- Floor plate of a 0.33 kg classroom robot; everything stands on it. 2,000 a year, at most 75 g each.
- Datum: x forward, y left from the middle of the wheel axis; depths from the top face. The floor is 11 mm down at the skid, 11.9 at the wheels.
- Wheels: 52.8 diameter, inner faces at y ±45.5, axis 14.5 above the top.
- Gearboxes: 2.9 screws from below at (7, ±30.1) and (−3, ±5.2); tabs 10 × 2, 4 deep, at (−26, ±34).
- Upright: tenon 22 × 6 ±0.3 at (65.7, 0), screws from below at (65.7, ±16.5).
- Switches: 2.2 screws from above at (75.3, ±37.4) and (80.7, ±29.6).
- Skid at (89, 0): stem 5.6, hexagon 10 across flats, bearing 4 down.
- Bumper: slides on top; its 3 mm stop pins must land when centred at (84.9, ±51.2).
- Battery box: taped on top; its 3 mm square knob moves 3 mm about (27.2, 28) and reaches 3 down.
- Line sensor: screws at (92.7, ±24).

The mass limit shapes this plate. Cut from 6 mm PVC and left full, it would weigh about 122 g. Pockets 4.4 mm deep from below leave a 1.6 mm skin, a 3.5 mm rim, a spine, cross ribs and a pad at each screw. The top stays flat for the sliding bumper and the taped box.

A router cuts the outline, pockets and screw seats without a mould. Its round cutter can't make square corners, so the 22.1 × 6.4 mm mortise has 2.2 mm reliefs. The 6.4 mm width takes the thickest sheet.

The nose is an arc of 75 mm radius about x = 28, which both stop pins meet at the end of their travel. Side cut-outs 54 mm long clear the wheels.

Screw heads sink 2.6 mm, out of the floor's way. The knob comes through a 20 × 10 mm window into a pocket. There it stands 1.4 mm proud of the skin for a finger, yet 3 mm above the underside.

CAD program (FreeCAD, mm):

```python
"""Base: z runs up from the underside, so the top face is at z = 6."""

import math

import FreeCAD as App
import Part
from FreeCAD import Vector

RIGHT, LEFT = -1, 1
SIDES = (RIGHT, LEFT)


def polar(centre, radius, angle):
    return (centre[0] + radius * math.cos(math.radians(angle)), centre[1] + radius * math.sin(math.radians(angle)))


SHEET = 6
SMALL_PILOT = 1.7
LARGE_CLEAR = 3.2
SPARE_PILOT = 1.5  # for the optional sensors
SINK_D, SINK_DEPTH = 6.2, 2.6  # screw heads under the base
BASE_W, BASE_TAIL, BASE_NOSE = 120, -57, 103
END_R, NOSE_CORNER_R, HORN_R = 75, 10, 2
ARCH_REAR, ARCH_FRONT, ARCH_Y, ARCH_R = -29.3, 24.7, 41, 3
LINE_SENSOR_X, LINE_SENSOR_Y = 92.7, 24
LINE_SENSOR_HOLES = [(LINE_SENSOR_X, side * LINE_SENSOR_Y) for side in SIDES]
WINDOW_L, WINDOW_W, WINDOW_R = 20, 10, 3  # the battery switch stands out through it into a pocket with room for a finger
POCKET_DEPTH, POCKET_R, RIM_W, SPINE_W, SCREW_PAD, SKID_PAD = 4.4, 3.3, 3.5, 3, 10, 17
BASE_RIB_XS, BASE_RIB_W = (-26, 1, 45), 2.5
UPRIGHT_X = 62.7
UPRIGHT_W = 43
TENON_W = 22
RELIEF_D = 2.2
RELIEF_OUT = 0.5
MORTISE_L, MORTISE_W = TENON_W + 0.1, SHEET + 0.4
UPRIGHT_SCREW_Y = 16.5
MORTISE_AT = (UPRIGHT_X + SHEET / 2, 0)
PIVOT_X = 89
SKID_AF = 10
SKID_SEAT_L, SKID_SEAT_W, SKID_SEAT_R, SKID_SEAT_DEPTH = 13, SKID_AF + 0.2, 1.6, 2
STEM_HOLE = 5.5
SWITCH_AT, SWITCH_ANGLE = (78, 33.5), 35
SWITCH_PITCH = 9.5
GEARBOX_Y = 35
GEARBOX_DEPTH = 34.7
WALL = 2
FOOT_HOLE_Z = 4.9
PLATE_FOOT_X = 7
FRAME_FOOT_X = -3
KEY_X = -26
KEY_L = 10
KEY_PLAY = 0.4
PLATE_FOOT_Y = GEARBOX_Y - FOOT_HOLE_Z
FRAME_FOOT_Y = GEARBOX_Y - GEARBOX_DEPTH + FOOT_HOLE_Z
BOX_X = 38.2
POWER_AT = (-11, 28)
WINDOW_AT = (BOX_X + POWER_AT[0], POWER_AT[1])


def on_switch(side, x):
    """A point on the long axis of a microswitch, x from its middle."""
    along_x, along_y = -math.sin(math.radians(SWITCH_ANGLE)), math.cos(math.radians(SWITCH_ANGLE))
    return (SWITCH_AT[0] + x * along_x, side * (SWITCH_AT[1] + x * along_y))


SWITCH_SCREWS = [on_switch(side, k * SWITCH_PITCH / 2) for side in SIDES for k in (-1, 1)]
BASE_SCREWS = [(x, side * y) for side in SIDES for x, y in ((PLATE_FOOT_X, PLATE_FOOT_Y), (FRAME_FOOT_X, FRAME_FOOT_Y))]
UPRIGHT_SCREWS = [(MORTISE_AT[0], side * UPRIGHT_SCREW_Y) for side in SIDES]
KEY_SLOTS = [(KEY_X, side * (GEARBOX_Y - WALL / 2)) for side in SIDES]


def upright_edges(solid):
    return [e for e in solid.Edges if len(e.Vertexes) == 2 and abs(e.Vertexes[0].Z - e.Vertexes[1].Z) > 1]


def corners(solid, test):
    return [e for e in upright_edges(solid) if test(e.CenterOfMass.x, abs(e.CenterOfMass.y))]


def near(a, b):
    return abs(a - b) < 0.01


def block(centre, length, width, height, radius=0):
    """A box on z = 0 about a centre, with its upright edges rounded."""
    box = Part.makeBox(length, width, height, Vector(centre[0] - length / 2, centre[1] - width / 2, 0))
    return box.makeFillet(radius, upright_edges(box)) if radius else box


def slot(centre, length, width, height):
    """A slot on z = 0 along x, by its overall length."""
    x, y = centre
    r = width / 2
    c = length / 2 - r
    a, b = Vector(x - c, y - r, 0), Vector(x + c, y - r, 0)
    d, e = Vector(x + c, y + r, 0), Vector(x - c, y + r, 0)
    wire = Part.Wire([
        Part.LineSegment(a, b).toShape(),
        Part.Arc(b, Vector(x + c + r, y, 0), d).toShape(),
        Part.LineSegment(d, e).toShape(),
        Part.Arc(e, Vector(x - c - r, y, 0), a).toShape()])
    return Part.Face(wire).extrude(Vector(0, 0, height))


def hole(at, diameter, depth=SHEET):
    return Part.makeCylinder(diameter / 2, depth, Vector(at[0], at[1], 0))


def cutter_corners(pocket):
    """The corners of pockets that a cutter leaves round."""
    found = []
    for edge in upright_edges(pocket):
        middle = edge.CenterOfMass
        around = [polar((middle.x, middle.y), 0.1, 10 + 45 * k) for k in range(8)]
        if sum(pocket.isInside(Vector(x, y, middle.z), 1e-6, False) for x, y in around) < 4:
            found.append(edge)
    return found


def base_pockets():
    """The pockets under the base: a rim, a spine, cross ribs and a pad round each hole stay."""
    switch_rear, switch_y = min(x for x, _ in SWITCH_SCREWS) - RIM_W, min(abs(y) for _, y in SWITCH_SCREWS) - RIM_W
    rim_pads = [  # from x, to x, inner edge
        (ARCH_REAR, ARCH_FRONT + RIM_W, ARCH_Y - RIM_W),
        (KEY_X - KEY_L / 2 - RIM_W, KEY_X + KEY_L / 2 + RIM_W, GEARBOX_Y - WALL - RIM_W),
        (BASE_RIB_XS[1], PLATE_FOOT_X + SCREW_PAD / 2, PLATE_FOOT_Y - SCREW_PAD / 2),
        (switch_rear, BASE_NOSE, switch_y),
        (LINE_SENSOR_X - RIM_W, BASE_NOSE, LINE_SENSOR_Y - RIM_W)]
    spine_pads = [  # from x, to x, width
        (BASE_TAIL, BASE_NOSE, SPINE_W),
        *((x - BASE_RIB_W / 2, x + BASE_RIB_W / 2, BASE_W) for x in BASE_RIB_XS),
        (FRAME_FOOT_X - SCREW_PAD / 2, BASE_RIB_XS[1] + BASE_RIB_W / 2, 2 * FRAME_FOOT_Y + SCREW_PAD),
        (MORTISE_AT[0] - SCREW_PAD / 2, MORTISE_AT[0] + SCREW_PAD / 2, UPRIGHT_W),
        (UPRIGHT_X + SHEET, switch_rear, BASE_W),
        (PIVOT_X - SKID_PAD / 2, BASE_NOSE, SKID_PAD)]
    pockets = slot(((BASE_NOSE + BASE_TAIL) / 2, 0), BASE_NOSE - BASE_TAIL - 2 * RIM_W, 2 * (END_R - RIM_W), POCKET_DEPTH)
    pockets = pockets.common(block((0, 0), 4 * BASE_NOSE, BASE_W - 2 * RIM_W, POCKET_DEPTH))
    pads = [block(((start + end) / 2, side * (inner + BASE_W / 2)), end - start, BASE_W, POCKET_DEPTH)
            for start, end, inner in rim_pads for side in SIDES]
    pads += [block(((start + end) / 2, 0), end - start, width, POCKET_DEPTH) for start, end, width in spine_pads]
    return rounded(pockets.cut(pads).removeSplitter())


def rounded(pockets):
    return [pocket.makeFillet(POCKET_R, cutter_corners(pocket)) for pocket in pockets.Solids]


def skid_seat():
    return block((PIVOT_X, 0), SKID_SEAT_L, SKID_SEAT_W, SKID_SEAT_DEPTH, SKID_SEAT_R)


base = slot(((BASE_NOSE + BASE_TAIL) / 2, 0), BASE_NOSE - BASE_TAIL, 2 * END_R, SHEET)
base = base.common(block((0, 0), 4 * BASE_NOSE, BASE_W, SHEET))
base = base.cut([block(((ARCH_REAR + ARCH_FRONT) / 2, side * (ARCH_Y + BASE_W / 4)), ARCH_FRONT - ARCH_REAR, BASE_W / 2, SHEET, ARCH_R)
                 for side in SIDES]).removeSplitter()
base = base.makeFillet(NOSE_CORNER_R, corners(base, lambda x, y: x > UPRIGHT_X and near(y, BASE_W / 2)))
base = base.makeFillet(HORN_R, corners(base, lambda x, y: near(x, ARCH_REAR) and y > ARCH_Y + 2 * ARCH_R))

openings = [block(WINDOW_AT, WINDOW_L, WINDOW_W, SHEET, WINDOW_R)]
relief_x, relief_y = (MORTISE_W - RELIEF_D) / 2 + RELIEF_OUT, (MORTISE_L - RELIEF_D) / 2 + RELIEF_OUT
reliefs = [hole((MORTISE_AT[0] + i * relief_x, MORTISE_AT[1] + j * relief_y), RELIEF_D) for i in (-1, 1) for j in (-1, 1)]
openings.append(block(MORTISE_AT, MORTISE_W, MORTISE_L, SHEET).multiFuse(reliefs).removeSplitter())
openings += [slot(at, KEY_L + WALL + KEY_PLAY, WALL + KEY_PLAY, SHEET) for at in KEY_SLOTS]
base = base.cut(openings)

holes = [hole(at, SMALL_PILOT) for at in SWITCH_SCREWS]
holes += [hole(at, SPARE_PILOT) for at in LINE_SENSOR_HOLES]
for at in BASE_SCREWS + UPRIGHT_SCREWS:
    holes.append(hole(at, LARGE_CLEAR).fuse(hole(at, SINK_D, SINK_DEPTH)).removeSplitter())
holes.append(hole((PIVOT_X, 0), STEM_HOLE).fuse(skid_seat()).removeSplitter())
base = base.cut(holes)
base = base.cut(base_pockets())

result = base.removeSplitter()
Part.show(result)
```
